Each foot of a rocking chair ends in a glued round tenon, 15.9 mm across, that reaches about 22 mm down into a runner 26 mm wide. The sitter's weight presses the joint together, but someone who lifts the chair by a runner pulls it apart with up to 60 N. This part must hold the joint then, even if the glue has failed in dry winter air. It crosses runner and tenon from side to side, 9 mm below the runner's top, and must not stand out on either face. There are four joints in a chair, so 1,200 are needed a year.

A wooden pin does this job and can be sanded and stained with the runner, which a nail could not. It is sawn from maple dowel rod and needs no other shaping.

At 4.9 mm it takes less than a third of the tenon's width. The pull shears it on both sides of the tenon, over 2 × 19 mm², so 60 N gives 1.6 MPa. Thicker rod would only weaken the tenon.

The length is 26 mm, the full width of the runner, so both ends finish flush. The hole is 5 mm, drilled through runner and tenon together once the joint is glued, and the 0.1 mm of play takes the glue.

The model, in CadQuery:

```python
"""Runner pin."""

import cadquery as cq

PLAY = 0.1
CROSS_PIN_D = 5
RUNNER_W = 26

result = cq.Workplane("XY").circle((CROSS_PIN_D - PLAY) / 2).extrude(-RUNNER_W)
```
